The robot's capacitor bank ends in a cell with a 4 mm solder pin, and its current must get from there to a plug-in socket. Nobody's tug on the cable may reach that pin.

Set the origin midway between the socket's two M5 screws, which are 38 mm apart along x. The pin is at x = 0, y = 19. The socket's flat contact face, 52 x 14 mm with round ends, is centred on the origin. Behind lies an insulating board 8 mm thick; the screws pass through it, and the pin stands 3 mm proud of it. Live links of other cells begin at x = ±31 and at y = -12.

Current: 10 A while charging, 250 A for 0.2 s in a jump. One at each pole, so four a year.

Copper, because the joint is soldered and the bursts are large. It is laser-cut from 2 mm sheet, and the pin still stands 1 mm proud for the solder.

The shape is a triangle over the two screws and the pin, rounded at 7 mm. Its foot matches the socket's contact face. Just beside the pin's hole, toward the socket, it is 24 mm wide, or 48 mm², so 250 A makes only about 5 A/mm².

Both M5 screws clamp the bar between the socket and the insulating board. A pull on the cable goes into the board, and the soldered pin carries current only. The pin's hole is 4.2 mm, which leaves a fine gap for solder.

To the other cells' links at least 5 mm stay free.

The part in build123d (millimetres):

```python
"""End bar. Joins an end cell to its pole's socket. Two screws clamp it between that socket and the holder, so no pull reaches the cell"""

from build123d import *

CLEARANCE = {3: 3.4, 4: 4.5, 5: 5.5, 6: 6.6}
CELL_PIN_D = 4
CELL_PITCH = 38
LINK_T = 2
LINK_W = 14


def shape(points, mode=Mode.ADD):
    """A polygon in the sketch being built, whichever way round its points go."""
    area = sum(a[0] * b[1] - a[1] * b[0] for a, b in zip(points, [*points[1:], points[0]]))
    return Polygon(*(points if area > 0 else points[::-1]), align=None, mode=mode)


POLE_SCREWS = [(way * CELL_PITCH / 2, 0) for way in (-1, 1)]  # between the cells

pin = (0, CELL_PITCH / 2)
with BuildPart() as bar:
    with BuildSketch():
        shape([*POLE_SCREWS, pin])
        offset(amount=LINK_W / 2)
        with Locations(*POLE_SCREWS):
            Circle(CLEARANCE[5] / 2, mode=Mode.SUBTRACT)
        with Locations(pin):
            Circle(CELL_PIN_D / 2 + 0.1, mode=Mode.SUBTRACT)
    extrude(amount=LINK_T)

result = bar.part
```
